Between a cast gear case and its flat 5 mm aluminium cover, gear oil at up to 80 °C must be kept in and water jets out. The case face is a slot shape, 238 mm long and 136 mm wide with 68 mm end radii; its opening is 212 x 110 mm with 55 mm radii. Eight M5 screws hold the cover, at (±51, ±61) and (±103.8, ±30.5) mm from the centre, and are up to 102 mm apart. Both faces are flat and machined or rolled. The joint may be up to 1.5 mm thick when tight. Design the seal, of which 1,500 are needed yearly.

Flat faces need little filling, so the gasket can be thin. It is 1 mm thick and is squeezed to 0.85 mm. A thicker one would settle more, and the screws would lose more of their tension.

With only the eight screws, the joint would not be surely tight in the middle of its long sides, where they are 102 mm apart. At a modest 1.5 MPa the rubber pushes on the cover's edge with 20 N/mm. A 30 mm wide strip of the 5 mm cover, held at the screws, would bow by 0.25 mm under that, but the whole squeeze is only 0.15 mm. So the gasket has holes for four more M5 screws, at (±17, ±61) mm, which pass the oil plug in the middle of each long side. The designers of case and cover are asked for the same four: M5 threads 12 mm deep in the case, and countersunk 5.5 mm holes in the cover. The widest gap is then 61 mm, and the bow 0.03 mm.

NBR withstands gear oil at 80 °C. A dearer fluororubber would add nothing at that temperature, and foam would be too soft to hold oil at this thickness.

The ring uses the whole 13 mm width of the case face. The screw holes, 5.5 mm, go through it and leave 3.25 mm of rubber toward the oil and 4.25 mm toward the outside. They also hold the limp ring in position while the cover goes on.

A steel-rule die cuts outline, opening and holes together from sheet.

The part in CadQuery (millimetres):

```python
"""Side gasket."""

import math
import cadquery as cq

CLEAR = {3: 3.4, 4: 4.5, 5: 5.5, 6: 6.6, 8: 9, 10: 11, 12: 13.5, 16: 17.5, 20: 22, 24: 26}


def polar(r, degrees):
    return r * math.cos(math.radians(degrees)), r * math.sin(math.radians(degrees))


SIDE_MODULE, SIDE_TEETH = 1.5, 34  # of the three equal gears in the case
CROSS_X = 2 * SIDE_MODULE * SIDE_TEETH  # between the centres of the end radii
CASE_R = 68
CASE_ROOM_R = 55
SIDE_SCREWS = [(i * (CROSS_X / 2 + polar(61, a)[0]), polar(61, a)[1]) for i in (-1, 1) for a in (-90, -30, 30, 90)]
SIDE_SCREWS += [(x, y) for x in (-17, 17) for y in (-61, 61)]  # on the long sides, clear of the oil plugs
GASKET_T = 1

result = (
    cq.Workplane("XY")
    .slot2D(CROSS_X + 2 * CASE_R, 2 * CASE_R)
    .slot2D(CROSS_X + 2 * CASE_ROOM_R, 2 * CASE_ROOM_R)
    .pushPoints(SIDE_SCREWS)
    .circle(CLEAR[5] / 2)
    .extrude(GASKET_T)
)
```
